This ring joins a prosthetic arm socket to a bought quick-disconnect wrist coupling. Distances run back from the wrist face.

- **Socket:** a printed plastic tube end, 50 mm outside, starting at 1.5 mm, with a 46.2 mm bore that ends at 23.5 mm. The ring stays in it for good.
- **Coupling:** 39.95 mm across, from 0.4 to 21 mm. It has two radial M3 threads at 11 mm, 90° apart, and must be removable. The socket has 6.2 mm holes over them. Its leads leave at the rear, within a 30 mm circle.
- **Hand:** turns 0.5 mm ahead of the wrist face.

Loads: 300 N of pull along the arm, and 300 N across it, 71 mm ahead of the wrist face. Sweat and daily handling; the front edge is visible. We need 200 a year.

The lean governs. About the middle of the ring it makes 300 N x 83 mm = 25 N m, which the plastic bore must take. So the 46 mm body runs 21 mm deep; the pressure at its ends is about 6 x 25,000 / (46 x 20.5²) = 8 MPa.

I turn it from 6061-T6 tube, which resists sweat better than 7075-T6. A 50 mm rim, 1.5 mm thick, covers the socket's end and sets the depth. The body is glued in, and two grooves, 2 mm wide and 0.5 mm deep, key the glue against the pull.

The 40 mm bore guides the coupling and ends at 21 mm in a lip with a 36 mm opening, which stops the coupling and lets the leads out. Two 3.2 mm cross holes at 11 mm take its screws. Their heads pass through the socket's holes and bear on the ring's 3 mm wall, not on the plastic.

CAD program (CadQuery, mm):

```python
"""Wrist ring. Z runs from the wrist face toward the hand, so distances back from it are negative."""

import cadquery as cq

RING_D, RING_RIM, RING_BODY, RING_LENGTH, RING_LIP = 50, 1.5, 46, 22.5, 36  # outside, thickness of the rim, body, whole length, opening of the lip
COUPLING_D = 40
COUPLING_LENGTH = 21
RING_GROOVES = (-6, -18)  # key the glue
RING_SCREW_AT, RING_SCREW_TURNS = -11, (190, 280)


def turned(*profile):
    """Revolves a profile of (diameter, z) about z."""
    return cq.Workplane("XZ").polyline([(d / 2, z) for d, z in profile]).close().revolve(360, (0, 0, 0), (0, 1, 0))


ring = turned((COUPLING_D + 1, 0), (RING_D - 0.8, 0), (RING_D, -0.4), (RING_D, -RING_RIM), (RING_BODY, -RING_RIM), (RING_BODY, 0.5 - RING_LENGTH),
              (RING_BODY - 1, -RING_LENGTH), (RING_LIP, -RING_LENGTH), (RING_LIP, -COUPLING_LENGTH), (COUPLING_D, -COUPLING_LENGTH), (COUPLING_D, -0.5))

for z in RING_GROOVES:
    ring = ring.cut(cq.Workplane("XY", origin=(0, 0, z)).circle(RING_D / 2).circle((RING_BODY - 1) / 2).extrude(2))

screw_hole = cq.Workplane("YZ", origin=(0, 0, RING_SCREW_AT)).circle(3.2 / 2).extrude(RING_D / 2)
for turn in RING_SCREW_TURNS:
    ring = ring.cut(screw_hole.rotate((0, 0, 0), (0, 0, 1), turn))

result = ring
```
